Behind the control door a dead front keeps hands away from 380 V. At its left and right edges a strip stays open between the box's side and the screwed-on covers. Please close it.

Datum is the middle of the box; sizes apply to both sides.
- Box side: inner face at x = 378.
- Rails above and below: 2 mm sheet, with their free edges at z = ±142. The covers lie on the rails' front faces.
- Covers: outer edges at x = 355.
- Gear plate: 710 wide. It goes in from the front after your part is in place, and must come out again for repair.

No gap in the finished front may exceed 2 mm. The part carries nothing but an occasional push from a hand. It sits indoors, so to speak, behind a sealed door. Two per set, 600 a year.

What matters here is the inner edge. The gear plate reaches x = 355 on each side and has to pass, so the stile stops at 356. That gives the plate 1 mm per side. Once the covers are on, the same 1 mm is the gap beside them, half of what is allowed. A stile that reached behind the covers would close the gap fully, but the gear plate could then not go straight in.

From 356 to the box's side at 378 the strip is 22 wide. The space between the rails' edges is 284 high. A stile of that height would have no play: rails that stand a few tenths of a millimetre too close would keep it out. So it is 283 high, which leaves a gap of 0.5 at each end, well within the 2 allowed.

I make it from 2 mm DC01, the rails' gauge, so it lies flush with them. It is laser cut with no fold and no hole, welded along its outer edge to the box's side, and powder coated with the box. As a plain rectangle it serves left and right.

The part in FreeCAD (millimetres):

```python
"""Fascia stile. x and z run from the middle of the box; y = 0 is the rails' front face, and y runs into the box."""

import FreeCAD as App
import Part
from FreeCAD import Vector

SHEET = 2
CONTROL_W = 750
CONTROL_H = 374
BOX_W = CONTROL_W + 6
BOX_H = CONTROL_H + 6
FASCIA_X = 355
FASCIA_RAIL_H = 48
STILE_GAP = 1
END_GAP = 0.5  # to each rail, for play in folding and welding

z = BOX_H / 2 - FASCIA_RAIL_H - END_GAP
x = FASCIA_X + STILE_GAP

result = Part.makeBox(BOX_W / 2 - x, SHEET, 2 * z, Vector(x, 0, -z))
Part.show(result)
```
